- Lies between a DSLR camera and the flat tray that carries it under a drone.
- Datum: the point on the tray's top face midway across and 12 mm ahead of the tray's centre, straight below the tilt axis when the camera is level; X across, Y to the rear. The tray runs from Y -46 to 70.
- The camera's base covers X -82 to 62 and Y 19 to 67.
- One 1/4-20 screw, 6.35 mm across, comes up through the tray at X 2, Y 37. It slides 12 mm forward and back with the camera, for balance.
- With the lens pointing down and the gimbal rolled, the camera's 1.5 kg tries to swivel it about the screw with up to 0.3 N m.
- The thumb screw pulls with about 100 N.
- Outdoors, dry, up to 35 °C.
- 200 a year.

A single screw can't stop a camera from swivelling; friction has to. Rubber on the camera's base grips at about 0.6. With 100 N of pull acting some 20 mm from the screw, that holds 1.2 N m, four times what is needed. I use 2 mm EPDM, which stands sun and weather and gives enough to sit flat on the base.

The pad is 80 x 50 mm with 4 mm corners, centred at X 2, Y 43. With the camera at mid-travel, it covers the full depth of the base, and it spreads evenly either side of the screw.

A slot, 6.6 mm wide and 30.6 mm long, lets the screw travel its 12 mm each way without dragging the rubber. The pad is taped to the tray, so it stays put when the camera comes off.

The outline and slot are laser-cut from sheet. For 200 pieces a year that saves a cutting die.

CAD program (CadQuery, mm):

```python
"""Camera pad. Rubber, which keeps the camera from swivelling on its screw."""

import cadquery as cq

PAD_T = 2  # thickness of the rubber
LENGTH_TRIM = 12
CAMERA_PAD = (80, 50)
CAMERA_PAD_Y = 43
LENS_X = 2
TRIPOD_Y = 37
TRIPOD_CLEAR = 6.6


def trim_slots(body, points, width, trim):
    """Slots along Y, in which a screw slides by trim each way."""
    slots = (
        cq.Workplane("XY")
        .pushPoints(points)
        .slot2D(2 * trim + width, width, 90)
        .extrude(PAD_T)
    )
    return body.cut(slots)


pad = (
    cq.Workplane("XY")
    .center(LENS_X, CAMERA_PAD_Y)
    .rect(*CAMERA_PAD)
    .extrude(PAD_T)
    .edges("|Z")
    .fillet(4)
)
pad = trim_slots(pad, [(LENS_X, TRIPOD_Y)], TRIPOD_CLEAR, LENGTH_TRIM)

result = pad
```
